This housing ties the outer ring of a robot forearm's main bearing to the elbow. Lengths run outward from the outer face of a reducer flange, 115 mm in diameter, with a 90 mm nose standing 9 mm out and twelve M4 screw places on a 102 mm circle. On the same circle, midway between two screws, a 4 mm pin clocks the joint and stands 5 mm out. The elbow's boss surrounds that flange with a 120 mm bore and ends at 13 mm. The bearing, 80 × 120 × 16 with a split outer ring, sits from 21 to 37 mm and is clamped by an M122 × 1 ring nut. A 91 mm disc turns inside from 9.5 to 20.5, and a turning flange begins at 47. Opposite the pin, a 4 mm slot in that flange's 132 mm rim must meet one in the housing at the joint's zero. The joint sees 620 N m of tilt at peak, in oil mist. Volume: 300 a year.

The bearing seat must stay tight as the joint warms. In aluminium, a 120 mm seat would grow 11.5 × 10⁻⁶ × 120 × 40 = 0.055 mm away from the ring over 40 °C. I turn the housing from C45 tube, which grows with the bearing.

It centres on the reducer's nose and bears on the flange. A 119 mm spigot passes the boss, and the 132 mm body stops 0.2 mm short of it, so only one face locates. The twelve screws see at most 4 × 620 / (12 × 0.102) = 2.0 kN each, against a proof load of 8.5 kN for M4 in class 12.9.

Their heads lie in a 111 mm step under the bearing, between the turning disc and the wall. The same step leaves a shoulder for the outer ring. In front are a relief groove and 5 mm of M122 × 1 thread. The body ends at 43.5 mm, 3.5 mm short of the turning flange.

CAD program (build123d, mm):

```python
"""J4 housing. Here z runs outward from the seat of the reducer's flange, 9 mm behind the outer face from which the brief counts."""

import math
from typing import NamedTuple
from build123d import *

class Holes(NamedTuple):
    """Holes that go down from their places. A spot is a counterbore (diameter, height) that stands on the place."""
    places: list
    d: float
    depth: float
    kind: str = "clear"  # clear, blind, tapped, tapped through, reamed
    spot: tuple = ()
    pitch: float = 0


class Notch(NamedTuple):
    """A slot that goes down from its place, and runs out of the piece along x. Without a width it is a zero mark."""
    at: Location
    length: float
    depth: float
    width: float = 0


class Reducer(NamedTuple):
    """Heights count from the seat of the flange toward the output."""
    flange: float
    flange_height: float
    pcd: float
    screws: int
    m: int
    body: float
    depth: float
    nose: float
    nose_height: float
    output: float
    output_height: float
    output_pcd: float
    output_screws: int
    output_m: int
    output_thread: float
    bore: float
    case_pin: int
    output_pin: int
    sunk: float = 0


def polar(radius, angle):
    return radius * math.cos(math.radians(angle)), radius * math.sin(math.radians(angle))


def ring(at, pcd, count, start=0):
    return [at * Pos(*polar(pcd / 2, start + 360 * k / count)) for k in range(count)]


def raised(places, height):
    return [place * Pos(0, 0, height) for place in places]


def case_ring(unit, at=Location()):
    return ring(at, unit.pcd, unit.screws, 180 / unit.screws)


def case_dowel(unit, at=Location()):
    """The hole of the dowel that clocks a reducer's case; it lies between two screws."""
    return dowel_hole(at * Pos(-unit.pcd / 2, 0), unit.case_pin)


def dowel_hole(place, d):
    """The place's x lies on the line to the spigot that centres the joint."""
    return Holes([place], d, DOWEL_SEAT[d], "reamed")


PITCH = {3: 0.5, 4: 0.7, 5: 0.8, 6: 1, 8: 1.25, 10: 1.5, 12: 1.75, 16: 2}
CLEAR = {3: 3.4, 4: 4.5, 5: 5.5, 6: 6.6, 8: 9, 10: 11, 16: 18}
DRILL_POINT = 140
LEAD = 0.5  # lead-in on bores and spigots
DOWEL_SEAT = {3: 6, 4: 6, 6: 6, 8: 10}
MARK = 4  # width of the zero mark, in the rim at +x: at the joint's zero, a key of this size lies in it and in the turning flange's slot
J4_UNIT = Reducer(115, 9, 102, 12, 4, 90, 27.5, 90, 18, 76, 21, 57, 12, 4, 7, 36, 4, 4)
J4_BOSS_X = -203
J4_SEAT_X = -181
J4_BEARING = (80, 120, 16)
J4_SHOULDERS = (91, 111)
J4_DISC = 9
J4_NUT_M = 122
J4_NUT_PITCH = 1
J4_NUT_RELIEF = 122.4
J4_FLOOR = 25
J4_RING_D = 132
J4_HOUSING_END = -233.5
J4_HOUSING_HOLES = Holes(raised(case_ring(J4_UNIT), J4_FLOOR), CLEAR[4], J4_FLOOR - J4_UNIT.flange_height)
J4_HOUSING_DOWEL = case_dowel(J4_UNIT, Pos(0, 0, J4_FLOOR))._replace(depth=J4_HOUSING_HOLES.depth + 1)
J4_BEARING_Z = (J4_UNIT.output_height + J4_DISC, J4_UNIT.output_height + J4_DISC + J4_BEARING[2])
J4_HOUSING_FRONT = J4_SEAT_X - J4_HOUSING_END
J4_THREAD_START = J4_BEARING_Z[1] + 1.5 * J4_NUT_PITCH
J4_HOUSING_MARK = Notch(Pos(J4_RING_D / 2, 0, J4_HOUSING_FRONT), 3, 5)


def revolved(profile, at=Location()):
    """A solid of revolution about the place's z, from corners (r, z) or (r, z, fillet)."""
    face = Face(Wire.make_polygon([(p[0], 0, p[1]) for p in profile]))
    for r, z, radius in (p for p in profile if len(p) == 3):
        face = face.fillet_2d(radius, face.vertices().sort_by_distance((r, 0, z))[:1])
    return at * Solid.revolve(face, 360, Axis.Z)


def stepped(steps, side=1, lead=LEAD):
    """Corners (r, z) of the steps (diameter, from z, to z) of an outside (side 1) or a bore (-1), with their edges broken."""
    corners = []
    for k, (d, low, high) in enumerate(steps):
        free = [not 0 <= n < len(steps) or side * (d - steps[n][0]) > 3 * lead for n in (k - 1, k + 1)]
        corners += [(d / 2 - side * lead, low), (d / 2, low + lead)] if free[0] and lead else [(d / 2, low)]
        corners += [(d / 2, high - lead), (d / 2 - side * lead, high)] if free[1] and lead else [(d / 2, high)]
    return corners


def turned(outside, inside=(), lead=LEAD):
    bore = stepped(inside, -1, lead) if inside else [(0, outside[0][1]), (0, outside[-1][2])]
    return revolved(stepped(outside, 1, lead) + bore[::-1])


def tap_drill(holes):
    return round(holes.d - (holes.pitch or PITCH[holes.d]) + 0.01, 1)


def drilled_depth(holes):
    """How deep the drill's full diameter goes in a blind hole."""
    return holes.depth + (2.5 * PITCH[holes.d] if holes.kind == "tapped" else 1)


def point_length(d):
    return d / 2 / math.tan(math.radians(DRILL_POINT / 2))


def drill(*sets):
    tools = []
    for holes in sets:
        r, low = holes.d / 2, -holes.depth
        mouth = [(0, holes.spot[1]), (holes.spot[0] / 2, holes.spot[1]), (holes.spot[0] / 2, 0), (r, 0)] if holes.spot else [(0, 0.2), (r, 0.2)]
        floor = [(0, low - point_length(holes.d) * (holes.kind == "blind"))]
        if holes.kind in ("tapped", "reamed"):
            core = tap_drill(holes) if holes.kind == "tapped" else holes.d - 0.2
            floor = [(core / 2, low), (core / 2, -drilled_depth(holes)), (0, -drilled_depth(holes) - point_length(core))]
        tool = revolved([*mouth, (r, low), *floor])
        tools += [place * tool for place in holes.places]
    add(tools, mode=Mode.SUBTRACT, clean=False)


def notch(*marks):
    for mark in marks:
        with BuildSketch(Plane(mark.at)) as slot:
            with Locations((mark.length / 2, 0)):
                SlotCenterToCenter(mark.length, mark.width or MARK)
        extrude(slot.sketch, -mark.depth, mode=Mode.SUBTRACT)


J4_HOUSING_REAR = J4_SEAT_X - J4_BOSS_X + 0.2
J4_RELIEF = (J4_BEARING_Z[1] - 0.5, J4_THREAD_START)
J4_HOUSING = ([(J4_BEARING[1] - 1, J4_UNIT.flange_height, J4_HOUSING_REAR), (J4_RING_D, J4_HOUSING_REAR, J4_HOUSING_FRONT)],
              [(J4_UNIT.nose, J4_UNIT.flange_height, J4_UNIT.nose_height - 1), (J4_SHOULDERS[0] + 2, J4_UNIT.nose_height - 1, J4_FLOOR), (J4_SHOULDERS[1], J4_FLOOR, J4_BEARING_Z[0]),
               (J4_BEARING[1], J4_BEARING_Z[0], J4_RELIEF[0]), (J4_NUT_M, J4_RELIEF[0], J4_HOUSING_FRONT)])

with BuildPart() as housing:
    add(turned(*J4_HOUSING))
    add(turned([(J4_NUT_RELIEF, *J4_RELIEF)], lead=0), mode=Mode.SUBTRACT)
    drill(J4_HOUSING_HOLES, J4_HOUSING_DOWEL)
    notch(J4_HOUSING_MARK)

result = housing.part
```
